- Needed: 1,800 a year, for the outer seal of a slowly turning robot joint.
- Job: stop a rubber ring from rubbing on the edge of the housing that turns against it.
- Datum: the housing's end face, a flat edge from Ø111 to Ø116.
- The rubber ring faces that edge. It covers Ø113 to about Ø117, is 13.3 mm wide when free, and backs on a shoulder 13.8 mm from the datum. It should be squeezed by about 2%.
- A Ø92 collar is there to centre the part; it reaches 1.15 mm out from the datum.
- A clamp ring begins 1.3 mm from the datum.
- Motion: up to 180°/s, both ways. Dust and splashes, no grease.

The speed at the rim is only π x 0.058 = 0.18 m/s and the pressure is light, so the need is low friction without lubricant. PTFE gives that and shrugs off splashes.

The thickness sets the squeeze on the rubber. At 0.8 mm, 13.0 mm remain for a ring 13.3 mm wide, about the 2% asked for. It also keeps the part on its collar and off the clamp.

The bore is Ø92.6, 0.3 mm clear of the collar all round, so the ring stays centred but can turn with either side. The outside is Ø115, half a millimetre inside the housing's edge, where nothing can catch it. A flat washer needs no mould: a steel-rule die punches it from skived sheet, whose thickness is the finished one. It must not be laser cut, because burnt PTFE gives off poisonous fumes, hydrogen fluoride among them.

The part in OpenSCAD (millimetres):

```openscad
// Large wear ring.

$fn = 192;

wide_r = 58;
wide_flange = 46;
wear_t = 0.8;
wear_ring = [wide_flange + 0.3, wide_r - 0.5];  // inner and outer radius
eps = 0.01;

module washer() {
    difference() {
        cylinder(r = wear_ring[1], h = wear_t);
        translate([0, 0, -eps])
            cylinder(r = wear_ring[0], h = wear_t + 2 * eps);
    }
}

washer();
```
